A pair of wheels on an off-road carrier rocks about a heavy steel tube set across the chassis side. Two identical plates, 36 mm apart between centres, hold that tube to the rails above and below. Design the plate. 2,400 a year.

From the tube's axis:
- tube 106 mm outside diameter, welded in, then bored;
- top face of the lower rail 53 mm below, so the tube rests on it;
- underside of the upper rail 91 mm above;
- both rails 50 mm wide; the plates stand within that width and run along the rails;
- nothing else between the rails within 180 mm to either side.

On twisted ground the wheel pair pushes up with 8.3 kN, 258 mm outboard of the point midway between the plates.

The overhang matters more than the weight. The outer plate takes 8.3 × (258 + 18) ÷ 36 = 64 kN upward, and the inner one nearly as much downward.

I laser cut the plate from 4 mm S355, 160 mm wide and 144 mm high to fill the gap between the rails. The hole is 106.4 mm, a sliding fit for welding. Beside it stand two strips 26.8 mm wide, 214 mm² together. If they carried all 64 kN to the lower rail, they would see about 300 MPa, still below yield; the weld to the upper rail takes a share. A 140 mm plate would reach about 475 MPa on the same sum.

Under the tube only a sliver of plate would be left, so a 48 mm wide mouth removes it. Two sound feet remain to weld to the rail.

The model, in build123d:

```python
"""Pivot cheek."""

from build123d import *

BED_TOP = 965
WALL_H = 400
TUBE = 40
FLOOR_T = 2
SILL_Z = BED_TOP - WALL_H
GATE_GAP = 2
FLOOR_Z = SILL_Z - GATE_GAP
BEARER_Z = FLOOR_Z - FLOOR_T - TUBE  # underside
RAIL_Z = 277
RAIL = 50
UPPER_TUBE = (RAIL, 30, 2.5)
RAIL_TOP = RAIL_Z + RAIL
BUFFER_H = 20
UPPER_TOP = BEARER_Z - BUFFER_H
POST_L = UPPER_TOP - UPPER_TUBE[1] - RAIL_TOP
PIVOT_TUBE_D = 106
PIVOT_Z = RAIL_TOP + PIVOT_TUBE_D / 2
CHEEK_W = 160
CHEEK_T = 4
CHEEK_MOUTH = 48

with BuildPart() as cheek:
    with BuildSketch():
        with Locations((0, RAIL_TOP - PIVOT_Z)):
            Rectangle(CHEEK_W, POST_L, align=(Align.CENTER, Align.MIN))
        Circle(PIVOT_TUBE_D / 2 + 0.2, mode=Mode.SUBTRACT)
        Rectangle(CHEEK_MOUTH, PIVOT_TUBE_D, align=(Align.CENTER, Align.MAX), mode=Mode.SUBTRACT)
    extrude(amount=CHEEK_T)

result = cheek.part
```
